The stirrer of a laboratory instrument is driven by a small electromagnet at about 42 Hz. This part carries the magnet's core and the stirrer's leaf spring, and returns the flux to the moving clapper. 800 a year.

Datum: the mounting face, with x rearward from the plane of the leaf.

- Mounting: M3 screws from below at x 12 and 24, y 0.
- Leaf: lies on the plane x 0, held by M3 screws from the front at y ±4.5, height 10. It must be free to bend above height 14.
- Clapper: behind the leaf, 17 mm wide and 3 mm thick, its lower edge at height 14.7.
- Core: 7.9 mm across, axis at height 25, rear end at x 34, held by an M3 screw from behind.
- Coil: 19 mm across, from x 6 to 34.

The leaf puts a moment of up to 28 N mm on its clamp. The head is wiped with damp tissue.

Flux has to pass from the core's rear end round to the clapper, so this is a magnetic part first. Low-carbon steel DC01 carries flux well and bends easily. The frame is a U, laser cut and bent from 3 mm sheet, 17 mm wide. Its full section, 17 x 3 = 51 mm², matches the core's 49 mm². Beside the two leaf screws the front leg has only (17 - 2 x 3) x 3 = 33 mm², so the flux is 1.5 times as dense there as in the core: 1 T in the core makes 1.5 T, which DC01 still carries.

The rear leg is 32 mm high and covers the whole end of the core, which a screw pulls against its inner face. The front leg ends at height 14. There the leaf starts to bend, and the clapper's edge is only 0.7 mm away, a short step for the flux.

Mounting and leaf screws go into M3 threads tapped straight through the 3 mm sheet, so no nuts have to be held inside the U. They are drilled and tapped in a jig after bending, so the leaf's holes are true to the base. Zinc plating keeps rust off.

CAD program (build123d, mm):

```python
"""Coil frame. Carries core and leaf, and returns the flux to the clapper.

The brief's datum is at x 14, z 10 here: the leaf's plane is x = 14 and the mounting face z = 10.
"""

from collections import namedtuple
from math import radians, tan
from build123d import *

X = Vector(1, 0, 0)
Z = Vector(0, 0, 1)
CUT = Mode.SUBTRACT
PITCH = {3: 0.5, 4: 0.7, 5: 0.8, 6: 1, 12: 1}
CLEAR = {3: 3.4, 4: 4.5, 5: 5.5}
Bore = namedtuple("Bore", "kind d depth way places through", defaults=[False])  # kind: drill, flat, ream or tap


def grid(xs, ys):
    return [(x, y) for x in xs for y in ys]


def pair(half):
    return -half, half


SHEET = 2
BEND_R = 2
HEAD_T = 10
COIL_Y = 15.5
COIL_Z = 35
COIL_ENDS = (14, 51)
COIL_W = 17
IRON_T = 3
LEAF_YS = pair(4.5)
LEAF_Z = 20
LEAF_FREE = (24, 30)
COIL_SCREWS = grid((26, 38), [COIL_Y])


def aim(point, way):
    return Plane(point, z_dir=way).location


def block(xs, ys, zs, mode=Mode.ADD):
    with Locations(tuple(sum(v) / 2 for v in (xs, ys, zs))):
        Box(*[abs(b - a) for a, b in (xs, ys, zs)], mode=mode)


def rods(places, d, zs, plane=Plane.XY, mode=Mode.ADD):
    with BuildSketch(plane.offset(zs[0])) as sketch, Locations(*places):
        Circle(d / 2)
    extrude(sketch.sketch, zs[1] - zs[0], mode=mode)


def outline(points, plane):
    """A polygon; a third number rounds that corner."""
    with BuildSketch(plane) as sketch:
        Polygon(*[p[:2] for p in points], align=None)
        for p in points:
            if len(p) == 3:
                fillet(sketch.vertices().sort_by_distance((*p[:2], 0))[0], p[2])
    return sketch.sketch


def turned(points, mode=Mode.ADD):
    revolve(outline(points, Plane.XZ), Axis.Z, mode=mode)


def drill(bores):
    for b in bores:
        steps = [(b.d / 2, 0), (b.d / 2, b.depth)]
        if b.kind == "tap" and not b.through:
            steps += [((b.d - PITCH[b.d]) / 2, b.depth + n * PITCH[b.d]) for n in (0, 3)]
        point = 0 if b.through or b.kind == "flat" else steps[-1][0] * tan(radians(31))
        with BuildPart() as tool:
            turned([(0, 0), *steps, (0, steps[-1][1] + point)])
        add([aim(p, b.way) * tool.part for p in b.places], mode=CUT)


def flange(corner, inward, up, length, height, t=SHEET, r=BEND_R):
    """A square bend and its leg; corner is the middle of the line in which the outer faces would meet."""
    with BuildSketch(Plane(corner, x_dir=inward, z_dir=inward.cross(up))) as sketch:
        with Locations((r + t, r + t)):
            Circle(r + t)
            Circle(r, mode=CUT)
        Rectangle(r + t, r + t, align=Align.MIN, mode=Mode.INTERSECT)
        with Locations((0, r + t)):
            Rectangle(t, height - r - t, align=Align.MIN)
    extrude(sketch.sketch, length / 2, both=True)


COIL_FRAME_TAPS = [Bore("tap", 3, IRON_T, Z, [(x, 0, HEAD_T) for x, _ in COIL_SCREWS], True),
                   Bore("tap", 3, IRON_T, X, [(COIL_ENDS[0], y, LEAF_Z) for y in LEAF_YS], True)]

front, back = COIL_ENDS
with BuildPart() as p:
    block((front + 2 * IRON_T, back - 2 * IRON_T), pair(COIL_W / 2), (HEAD_T, HEAD_T + IRON_T))
    flange((front, 0, HEAD_T), X, Z, COIL_W, LEAF_FREE[0] - HEAD_T, IRON_T, IRON_T)
    flange((back, 0, HEAD_T), -X, Z, COIL_W, COIL_Z + 7 - HEAD_T, IRON_T, IRON_T)
    rods([(0, COIL_Z)], CLEAR[3], (back - IRON_T, back), Plane.YZ, CUT)
    drill(COIL_FRAME_TAPS)

result = p.part
```
